Inside the arm unit of a trainer, a level plate ties two steel cheeks, 65.6 mm apart, above the chassis floor. It steadies the top of the swivel and carries what stands on it. Please design that plate; 150 a year, dry indoor use.

From the swivel axis, y toward the crank end:
- swivel housing, 41.2 mm across, through the plate at the origin, pushing 2.9 kN along the plate when a patient leans on the unit;
- stop block, 12.7 mm square, centred at y = 44;
- riser of the index pin, 38.1 × 25.4 mm, centred at y = -58, pushed sideways with 3.2 kN about 23 mm above the plate;
- screen post's foot, 25 mm across, at y = -142, with two M5 threads in its underside at x = ±6.5.

The crank drive needs the space beyond y = 55.

The deck is as long as what stands on it: from y = -163, behind the screen post, to 51.5, just past the stop block. That leaves the drive's space free.

S235 plate of 4.76 mm welds to the cheeks, and stop block and riser are welded on top. The swivel housing passes through a 41.4 mm hole and is welded there. The 24 mm of plate left beside it carries 2.9 kN at about 25 MPa. The riser's push makes some 75 Nm of tilt. It leaves only 14 mm of free plate on either side, so the tilt goes almost straight into the cheeks.

The screen post must come off for service, so it is screwed rather than welded: two 5.5 mm holes let M5 screws come up from below. No bends or threads are needed. The plate is laser-cut in one pass, and zinc-plated once the chassis is welded and bored.

The part in FreeCAD (millimetres):

```python
"""Deck. The swivel axis stands at x = 0, y = 458; z = 0 is the underside."""

import FreeCAD as App
import Part
from FreeCAD import Vector

RIGHT, LEFT = SIDES = (-1, 1)
COVER_T = 1.21
CHASSIS_T = 3.04
PLATE_T = 4.76
CLEAR = {3: 3.4, 4: 4.5, 5: 5.5, 6: 6.6, 8: 9}
PIVOT_Y = 458
SWIVEL_D = 41.2
ARM_X = 47
STANDOFF_L = 13
CHASSIS_X = ARM_X - COVER_T - STANDOFF_L + CHASSIS_T
CHASSIS_IN = CHASSIS_X - CHASSIS_T
DECK_Y = (295, 509.5)
POST_Y = 316
SPIGOT_SCREW_X = 6.5

plate = Part.makeBox(2 * CHASSIS_IN, DECK_Y[1] - DECK_Y[0], PLATE_T,
                     Vector(-CHASSIS_IN, DECK_Y[0], 0))
holes = [Part.makeCylinder(SWIVEL_D / 2 + 0.1, PLATE_T, Vector(0, PIVOT_Y, 0))]
for s in SIDES:
    holes.append(Part.makeCylinder(CLEAR[5] / 2, PLATE_T,
                                   Vector(s * SPIGOT_SCREW_X, POST_Y, 0)))

result = plate.cut(holes)
Part.show(result)
```
